On top of a crane's boom lies a long hydraulic cylinder, clamped only by its front end. Its barrel, 50 mm in diameter and 8.8 kg, runs 1,100 mm back from the clamp and would droop and shake on rough ground. We want a support near its rear end. Seen from behind, with the boom's axis as datum, the barrel's centre is 126 mm up and 39 mm to the left. Below it is a steel band, 150 mm long, whose roof face slopes down to the left at 30° and lies 92.5 mm from the axis. This face is flat as far as 52 mm to the left; there the band bends down into its side. To change the cylinder, a fitter lifts the barrel a few millimetres and draws it out to the rear. It gets wet. Quantity: 60 a year.

The barrel only has to be kept from dropping and rolling sideways, at a load of some tens of newtons, and it must lift out upwards. That calls for an open saddle, not a clamp.

I cut it by laser from 15 mm S355 and weld it upright on the band. The lower edge follows the 30° slope, so the piece sits at the right angle before welding. Its last 5 mm on the left stand over the band's bend, up to 1 mm clear; the weld fills that. The slope sets neither the height nor the place sideways, so I tack the piece with a dummy barrel lying in the arc: a 50 mm bar with the barrel's shoulder and thread at its front, drawn tight in the clamp by the barrel's nut. A plain bar has 0.3 mm of play in the clamp's 50 mm of length and could stray 6 mm at the saddle, a metre behind. The upper edge is an arc of 25 mm radius that matches the barrel.

The saddle is 37.5 mm wide, three quarters of the barrel. At its sides the arc rises 8.5 mm above its lowest point, which is enough to hold the barrel sideways and little enough to lift it over. Under the barrel's lowest point, about 17 mm of steel remains above the band; at the thinnest, square to the slope, it is 11 mm. The 15 mm thickness gives the barrel a broad edge to lie on. Against the wet, I weld the piece all round and paint it with the boom.

The part in CadQuery (millimetres):

```python
"""Barrel rest, seen from behind: the origin lies on the boom's axis, x runs to the right, y up and z to the rear."""

import math
import cadquery as cq


def cos(degrees):
    return math.cos(math.radians(degrees))


def tan(degrees):
    return math.tan(math.radians(degrees))


ROOF = 30
COLLAR_T = 8
BASE = (58, 84.5, 6, 14)
CYLINDER_Z = 126
CYLINDER_1_Y = -39
CYLINDER_1 = (40, 25, 50, 1100)
CRADLE_T = 15

y = CYLINDER_1_Y
r = CYLINDER_1[2] / 2
apex = (BASE[1] + COLLAR_T) / cos(ROOF)

half = 0.75 * r
left, right = y - half, y + half
tip = CYLINDER_Z - math.sqrt(r**2 - half**2)

# The foot lies on the collar's left roof slope, the barrel in the hollow on top
saddle = (
    cq.Workplane("XY")
    .moveTo(left, apex + left * tan(ROOF))
    .lineTo(right, apex + right * tan(ROOF))
    .lineTo(right, tip)
    .threePointArc((y, CYLINDER_Z - r), (left, tip))
    .close()
    .extrude(CRADLE_T)
)

result = saddle
```
